- The far-side pivot of a robot's elbow. The forearm's housing turns on it by 275° in all, and the cable harness passes through it.
- Datum: the outer seat on the upper arm's prong; z inward.
- Prong: a web 8 mm thick with a 42 mm bore, and six M4 tapped holes on a 53 mm circle.
- The housing's face lies at z = 12. In it sit a lip seal for a 40 mm shaft, from z = 12 to 17, and a ball bearing of 40 mm bore, from 17 to 24.
- The housing is already between the prongs when this part goes in from outside, and the part must then centre it.
- Radial load up to about 1.2 kN, when the robot's base turns at peak torque with the arm stretched.
- The harness is a bundle 15 mm across that twists and bends at both ends.
- Splashes outside the seal. 1,000 a year.

The cable way decides the size, not strength. A 32 mm bore leaves 8.5 mm round a centred bundle, so it can turn as it leaves, and 1.2 mm chamfers break the bore's ends. The wall at the bearing is still 4 mm. With 1.2 kN at the bearing's middle, 12.5 mm beyond the web, bending is 15,000 N mm / 3,710 mm³ = 4 MPa.

The part must slide in from outside, so its diameters step down inward: a 63 mm flange 5 thick, a 41.96 mm pilot through the 8 mm web, and a 39.98 mm seat out to z = 24. That seat slides into the bearing's inner ring by hand and also carries the seal's lip.

It is turned from C45 and blackened. The lip's track isn't hardened, so its wear is to be tested. Pilot and seat are cut in one chucking, because any offset between them would tilt the elbow's axis. Six 4.5 mm holes take the flange screws.

The model, in FreeCAD:

```python
"""J3 stub."""

import math
import FreeCAD as App
import Part
from FreeCAD import Vector

PLAY = 0.04  # off a pilot's diameter
SLIDING = 0.02
CLEAR = {3: 3.4, 4: 4.5, 5: 5.5, 6: 6.6, 10: 11}


def polar(radius, angle):
    return radius * math.cos(math.radians(angle)), radius * math.sin(math.radians(angle))


def bolts(diameter, count):
    return [polar(diameter / 2, 360 * k / count) for k in range(count)]


FORK_IN = 56
FORK_WEB = 64
bore, seat, pilot = 32, 40, 42
flange, flange_t = 63, 5
circle, count, screw = 53, 6, 4
width, seal = 7, 5
ELBOW_STUB_Y = 52


def stepped_shaft(*steps, lead):
    """Outside corners from (diameter, from, to) steps, with a chamfer at each end."""
    corners = [(d, z) for d, z0, z1 in steps for z in (z0, z1)]
    (d0, z0), (d1, z1) = corners[0], corners[-1]
    return [(d0 - 2 * lead, z0), (d0, z0 + lead), *corners[1:-1], (d1, z1 - lead), (d1 - 2 * lead, z1)]


def stepped_bore(d, z0, z1, lead):
    return [(d + 2 * lead, z0), (d, z0 + lead), (d, z1 - lead), (d + 2 * lead, z1)]


# z = 0 bears on the link's web, and the nose runs toward +z.
shoulder = FORK_WEB - FORK_IN
nose = FORK_WEB - ELBOW_STUB_Y + seal + width
outside = stepped_shaft((flange, -flange_t, 0), (pilot - PLAY, 0, shoulder), (seat - SLIDING, shoulder, nose), lead=0.8)
inside = stepped_bore(bore, -flange_t, nose, lead=1.2)

points = [Vector(d / 2, 0, z) for d, z in outside + inside[::-1]]
section = Part.Face(Part.makePolygon(points + points[:1]))
piece = section.revolve(Vector(0, 0, 0), Vector(0, 0, 1), 360)

# flange screws
holes = [Part.makeCylinder(CLEAR[screw] / 2, flange_t + 2, Vector(x, y, -flange_t - 1)) for x, y in bolts(circle, count)]

result = piece.cut(holes)
Part.show(result)
```
